A hydraulic cylinder outside a gearbox steers a crawler by moving a pinion inside it. This shaft carries the motion through the case wall and rocks through 26 degrees.

Datum: the inner face of the case's boss, positive outward.

- Boss: 22 mm bore, 58.4 mm long at its axis (the cast outer face has 2 degrees of draft), with a tapered inner mouth 3 mm long and a chamfer from 57 mm outward.
- Inside: a crank plate 16 mm thick, from -26.4 to -10.4 mm, welded on. Its pin pushes across the axis with 2.5 kN, at -43 mm.
- Outside: a lever 10 mm thick from 59.75 mm, bore 16 mm, held by a 5 mm spring pin through its middle, at right angles to the lever.
- Torque: 55 N m.
- Gear oil inside, mud outside; an O-ring 19 × 2 seals the bore.
- The shaft goes in from inside and must not be drawn out through the boss.
- 400 a year.

As the shaft enters from inside, its diameters fall toward the outside: a 26 mm collar, a 21.95 mm journal and a 15.95 mm end for the lever. The collar stops it from being pulled through the boss and has 0.3 mm of float at the boss's face. A 20 mm stub behind it takes the crank plate.

S355 is strong enough and can be welded to the crank. The pin's 2.5 kN acts about 46 mm from where the bore begins to bear. That is 115 N m, or 110 MPa in the 22 mm journal.

The O-ring's groove is 19 mm across and 2.8 mm wide, near the outer end, so oil reaches most of the journal and mud does not. It leaves 1.5 mm for a 2 mm ring, a squeeze of 25%.

A 5 mm cross hole in the end takes the spring pin. Each of its two shear planes carries 55 / 0.016 = 3.4 kN.

CAD program (CadQuery, mm):

```python
"""Steering shaft. z points outward, and the inner face of the case's boss lies at z = 108."""

import math
import cadquery as cq

LEAD_IN = 0.6
AXLE = 320j
PLATE = 10
STAND = 30
STAND_X = 215
EYE_ROOM = 12.25
FEED_CENTRES = 354.8


def meeting(a, from_a, b, from_b):
    """The place at those distances from a and b, on the left of the way from a to b."""
    along = (abs(b - a) ** 2 + from_a ** 2 - from_b ** 2) / 2 / abs(b - a)
    return a + (b - a) / abs(b - a) * complex(along, math.sqrt(from_a ** 2 - along ** 2))


MODULE = 3
FLOAT = 0.3
PINION = 18
FAST = 42
LOW = 54
BULL = 66
INPUT, PIVOT = 142 + 620j, -175 + 455j
PTO = meeting(PIVOT, FEED_CENTRES, INPUT, MODULE * (PINION + LOW) / 2)
COUNTER = meeting(INPUT, MODULE * (PINION + LOW) / 2, PTO, MODULE * (FAST + LOW) / 2)
CENTRE = meeting(COUNTER, MODULE * (PINION + BULL) / 2, AXLE, MODULE * (PINION + BULL) / 2)
STEER_D, CRANK_T, O_RING_X = 22, 16, 161
STEER_BOSS_X = 108
STEER_X = STAND_X - STAND / 2 - 2 * PLATE - EYE_ROOM


def rod(d, start, end):
    """A round length of the shaft between two heights."""
    return cq.Workplane("XY", origin=(0, 0, start)).circle(d / 2).extrude(end - start)


start = CENTRE.real + 38
crank_seat = rod(20, start, start + CRANK_T).edges("<Z").chamfer(LEAD_IN)
collar = rod(26, start + CRANK_T, STEER_BOSS_X - FLOAT).edges("%CIRCLE").chamfer(LEAD_IN)
journal = rod(STEER_D - 0.05, STEER_BOSS_X - FLOAT, O_RING_X - 1.4).edges(">Z").chamfer(LEAD_IN)
o_ring_groove = rod(19, O_RING_X - 1.4, O_RING_X + 1.4)
outer_land = rod(STEER_D - 0.05, O_RING_X + 1.4, STEER_X).edges("%CIRCLE").chamfer(LEAD_IN)
arm_seat = rod(15.95, STEER_X, STEER_X + PLATE).edges(">Z").chamfer(LEAD_IN)

pin_hole = (
    cq.Workplane("XZ", origin=(0, 0, STEER_X + PLATE / 2))
    .circle(5 / 2)
    .extrude(10, both=True)
)

result = (
    crank_seat
    .union(collar)
    .union(journal)
    .union(o_ring_groove)
    .union(outer_land)
    .union(arm_seat)
    .cut(pin_hole)
)
```
